A small gearmotor must push a link to and fro by 5 mm each way at 90 rpm. Its upright 12 mm shaft stands 20 mm out of a mounting plate and has a flat 5 mm from its axis. The link turns on a thin ball bearing, 25 x 37 x 7 mm, that has to lie between 14 and 21 mm above the plate; its inner ring measures 28.8 mm outside, its outer ring 29.3 mm inside. The motor gives 4.5 N m, and 7 N m at peak. This part joins shaft and bearing; 40 are made a year.

A throw of 5 mm is so small that the crank pin can surround the shaft: a round sheave with its bore 5 mm off centre. It is turned from 304, then reamed off centre.

The sheave is 25.01 mm across and 7 mm high, a light press fit for the bearing. On the thin side 12.5 − 5 − 6 = 1.5 mm of wall remains, so the sheave carries no screw. That goes into a collar below, 28 mm across and 12 mm high. The collar is also the bearing's shoulder, and at 28 mm it touches only the inner ring.

An M6 set screw enters the collar from the thick side, where there are 13 mm of metal for thread, and bears on the shaft's flat. The collar ends 2 mm above the mounting plate, so nothing rubs.

The model, in build123d:

```python
"""Eccentric. The sheave lies on the origin, 14 mm above the mounting plate, the motor shaft's bore beside it."""

from build123d import *

TIGHT = 0.02  # twice the interference of the bearing's inner ring on the sheave
THROW = 5
UP = (0, 0, 1)
DOWN = (0, 0, -1)
FAR = (0, 1, 0)
FORE = (1, 0, 0)
AFT = (-1, 0, 0)
STANDING = (Align.CENTER, Align.CENTER, Align.MIN)


def seat(x, y, z, way):
    """A place whose z axis points that way."""
    return Location(Plane((x, y, z), x_dir=FAR if way[0] else FORE, z_dir=way))


def bosses(d, length, way, *starts, mode=Mode.ADD):
    with Locations(*(seat(*p, way) for p in starts)):
        Cylinder(d / 2, length, align=STANDING, mode=mode)


def holes(d, depth, way, *starts):
    bosses(d, depth, way, *starts, mode=Mode.SUBTRACT)


with BuildPart() as eccentric:
    bosses(25 + TIGHT / 2, 7, UP, (0, 0, 0))  # seat for a 6805 bearing
    chamfer(eccentric.edges().sort_by(Axis.Z)[-1], 0.5)
    bosses(28, 12, DOWN, (0, 0, 0))
    holes(12, 19, UP, (-THROW, 0, -12))
    holes(6, 14 + THROW, AFT, (14, 0, -6))

result = eccentric.part
```
